We need a cover for the electronics end of a robot joint. Heights run rearward from its seat on the housing; left, right and angles are seen from the rear, anticlockwise from the right.

The housing offers a 104 mm spigot, 1.5 high, and four M3 threads on a 93 mm circle, at -10°, 80°, 170° and 260°. The cover must pass a 108.5 mm bore. It also steadies a slowly turning cable tube through a 25 × 32 × 4 ball bearing, whose rear face lies at 13.5. The outer ring will be bonded, and the 22 mm cable passage stays open.

Inside is a drive board with its top at 7.7. Six transistors stand in a row 36 mm long, 24 mm left of the axis, with their tops at 8.7. They must lose their heat to the cover through a soft 2 mm pad, squeezed to 1.5. The tallest part to be covered reaches 12.9. Two power sockets, 26.4 mm off the axis at 64.5°, reach 18.5, and four signal sockets lie right of the axis. All must take plugs from outside. Two status lamps should show. Dry rooms, 500 a year.

Heat and the bearing decide the inside. The room is 102 mm across and 13.5 mm high, just over the tallest part, and one island stands in it. Its middle is a 37 mm boss with the bearing seat, bored 32.05 mm to leave room for the bond. A shallow relief behind it keeps the inner ring from rubbing. Beside the boss the island carries a land whose face lies at 10.2, which squeezes the pad to the 1.5 mm asked for.

The cover is turned from 6061-T6 bar, which conducts heat well. Pilot and bearing seat share one chucking, so the tube runs true to the housing. Room and windows are then milled, and the piece is anodised.

Outside it is 108 mm across and 15.5 mm long, so the power sockets stand 3 mm proud and plugs reach them. The side wall is 3 mm, the end 2 mm. Four pillars carry the M3 screws, with their heads sunk 3.3 mm. One window serves the power sockets and two of the signal sockets, a smaller one the other two signal sockets, and two 2 mm holes show the lamps.

The model, in FreeCAD:

```python
"""Rear cover."""

import math
import FreeCAD as App
import Part
from FreeCAD import Vector

EDGE, LEAD = 0.3, 0.5     # broken edge, lead-in chamfer
CLEAR = {2: 2.2, 2.5: 2.7, 3: 3.4, 4: 4.5, 5: 5.5}       # clearance holes
BARREL_D = 108
PLATE_T = 6
SPLINE_T = 12.5
RACE_W = 24
BRIM_T = 3.5
HOUSING_L = 56.5
COVER_L = 15.5
Z_INNER = PLATE_T + SPLINE_T
Z_RACE = Z_INNER + 1
Z_BRIM = Z_RACE + RACE_W
Z_HOUSING = Z_BRIM + BRIM_T
Z_COVER = Z_HOUSING + HOUSING_L
LENGTH = Z_COVER + COVER_L
RIB_R = 46.5
COVER_SCREWS = (RIB_R, 4, -10)
TUBE_BEARING = (25, 32, 4)
COVER_SEAT_D = TUBE_BEARING[1] + 0.05
SPIGOT_D = 104
SPIGOT_L = 1.5
Z_RIBS = Z_COVER + SPIGOT_L
COVER_T, COVER_BORE, COVER_SCREW_BORE, COVER_SCREW_SEAT = 2, 25.4, 6, 3.3
COVER_ROOM_D, LOBE_D, LOBE_CORNER, BOSS_D, BEARING_RELIEF = 102, 9.5, 3.5, 37, (30, 0.3)
POWER_WINDOW = [(7.6, 33.6), (1.6, 20.4), (14.3, 14.5), (22, 5.6), (28.8, 11), (21.6, 20.6), (20.4, 27.4)]
SERVICE_WINDOW = [(22.9, 5.4), (23.1, -1.1), (21.7, -7.2), (29.2, -8.2), (30.2, -0.8), (31.8, 0.8), (31, 6.4)]
WINDOW_CORNER, WINDOW_EDGE = 1.3, 0.15
LAMP_HOLE_D, LAMPS = 2, [(-21.5, -25.5), (11, -26)]
Z_TUBE_BEARING = LENGTH - COVER_T - TUBE_BEARING[2]
BOARD_T = 1.6
BOARD_GAP = 3
Z_DRIVE = Z_RIBS + BOARD_T + BOARD_GAP
Z_PARTS = Z_DRIVE + BOARD_T
FET = (6, 5.15, 1)
FET_X = -24
PAD, PAD_GAP, LAND_X = (6, 36, 2), 1.5, -19.5                         # the pad is squeezed by a quarter


def polar(r, angle):
    return r * math.cos(math.radians(angle)), r * math.sin(math.radians(angle))


def angles(circle):
    return [circle[2] + 360 * k / circle[1] for k in range(circle[1])]


def spots(circle):
    return [polar(circle[0], a) for a in angles(circle)]


def contour(profile):
    """Corners (diameter, z[, chamfer]) as points in the XZ plane."""
    points = []
    for k, (d, z, *edge) in enumerate(profile):
        here = Vector(d / 2, 0, z)
        if not edge:
            points.append(here)
            continue
        for p in (profile[k - 1], profile[(k + 1) % len(profile)]):
            points.append(here + (Vector(p[0] / 2, 0, p[1]) - here).normalize() * edge[0])
    return points


def half_section(profile):
    """The face that a turned piece is revolved from."""
    points = contour(profile)
    return Part.Face(Part.makePolygon(points + points[:1]))


def arc(a, b, c):
    return Part.Arc(a, b, c).toShape()


def lobed(d, lobe_d, corner):
    """A disc that gives way to the cover's four screw bosses."""
    r, lobe_r = d / 2, lobe_d / 2
    screw_r, count, _ = COVER_SCREWS
    # angle between a boss and the centres of the corner arcs beside it
    inner, reach = r - corner, lobe_r + corner
    swing = math.degrees(math.acos((inner**2 + screw_r**2 - reach**2) / (2 * inner * screw_r)))
    edges = []
    for a in angles(COVER_SCREWS):
        boss = Vector(*polar(screw_r, a))
        corners = []
        for side in (a - swing, a + swing):
            centre = Vector(*polar(inner, side))
            out = Vector(*polar(1, side))
            to_boss = (boss - centre).normalize()
            corners.append((centre + out * corner,
                            centre + (out + to_boss).normalize() * corner,
                            centre + to_boss * corner))
        first, last = corners
        edges += [
            arc(*first),
            arc(first[2], Vector(*polar(screw_r - lobe_r, a)), last[2]),
            arc(last[2], last[1], last[0]),
            arc(last[0], Vector(*polar(r, a + 180 / count)), Vector(*polar(r, a + 360 / count - swing)))]
    return Part.Face(Part.Wire(edges))


def cover_pocket(height):
    """The room in the cover, round the bearing boss and the land that cools the transistors."""
    x, r = FET_X - PAD[0] / 2 - 0.5, BOSS_D / 2
    c = 1 - math.sqrt(0.5)
    island = Part.Wire([
        arc(Vector(0, -r), Vector(r, 0), Vector(0, r)),
        Part.LineSegment(Vector(0, r), Vector(x + 1, r)).toShape(),
        arc(Vector(x + 1, r), Vector(x + c, r - c), Vector(x, r - 1)),
        Part.LineSegment(Vector(x, r - 1), Vector(x, 1 - r)).toShape(),
        arc(Vector(x, 1 - r), Vector(x + c, c - r), Vector(x + 1, -r)),
        Part.LineSegment(Vector(x + 1, -r), Vector(0, -r)).toShape()])
    room = lobed(COVER_ROOM_D, LOBE_D, LOBE_CORNER).extrude(Vector(0, 0, height))
    return room.cut(Part.Face(island).extrude(Vector(0, 0, height)))


def window(corners, height):
    points = [Vector(x, y, 0) for x, y in corners]
    prism = Part.Face(Part.makePolygon(points + points[:1])).extrude(Vector(0, 0, height))
    upright = [e for e in prism.Edges if e.BoundBox.ZLength > height / 2]
    return prism.makeFillet(WINDOW_CORNER, upright)


CEILING = COVER_L - COVER_T
BOSS_FACE = Z_TUBE_BEARING - Z_COVER
LAND_FACE = Z_PARTS + FET[2] + PAD_GAP - Z_COVER
COVER_TURNED_D = 2 * RIB_R - LOBE_D - 0.5
COVER_PROFILE = [
    (SPIGOT_D, 0, EDGE), (BARREL_D, 0, 0.15), (BARREL_D, COVER_L, LEAD), (COVER_BORE, COVER_L, LEAD),
    (COVER_BORE, CEILING + BEARING_RELIEF[1]), (BEARING_RELIEF[0], CEILING + BEARING_RELIEF[1]), (BEARING_RELIEF[0], CEILING),
    (COVER_SEAT_D, CEILING), (COVER_SEAT_D, BOSS_FACE, EDGE), (COVER_TURNED_D, BOSS_FACE), (COVER_TURNED_D, SPIGOT_L),
    (SPIGOT_D, SPIGOT_L)]

cover = half_section(COVER_PROFILE).revolve(Vector(0, 0, 0), Vector(0, 0, 1), 360)
cover = cover.cut(cover_pocket(CEILING))
cover = cover.cut(Part.makeBox(10, BOSS_D + 2, 1, Vector(LAND_X - 10, -(BOSS_D + 2) / 2, LAND_FACE - 1)))
for corners in (POWER_WINDOW, SERVICE_WINDOW):
    cover = cover.cut(window(corners, COVER_L))
rear = max(cover.Faces, key=lambda f: f.CenterOfMass.z)
mouths = [edge for wire in rear.Wires if len(wire.Edges) > 2 for edge in wire.Edges]
cover = cover.makeChamfer(WINDOW_EDGE, mouths)
for x, y in spots(COVER_SCREWS):
    cover = cover.cut(Part.makeCylinder(CLEAR[3] / 2, COVER_L, Vector(x, y, 0)))
    cover = cover.cut(Part.makeCylinder(COVER_SCREW_BORE / 2, COVER_SCREW_SEAT, Vector(x, y, COVER_L - COVER_SCREW_SEAT)))
    cover = cover.cut(Part.makeCone(COVER_SCREW_BORE / 2, COVER_SCREW_BORE / 2 + EDGE, EDGE, Vector(x, y, COVER_L - EDGE)))
for x, y in LAMPS:
    cover = cover.cut(Part.makeCylinder(LAMP_HOLE_D / 2, COVER_L, Vector(x, y, 0)))

result = cover
Part.show(result)
```
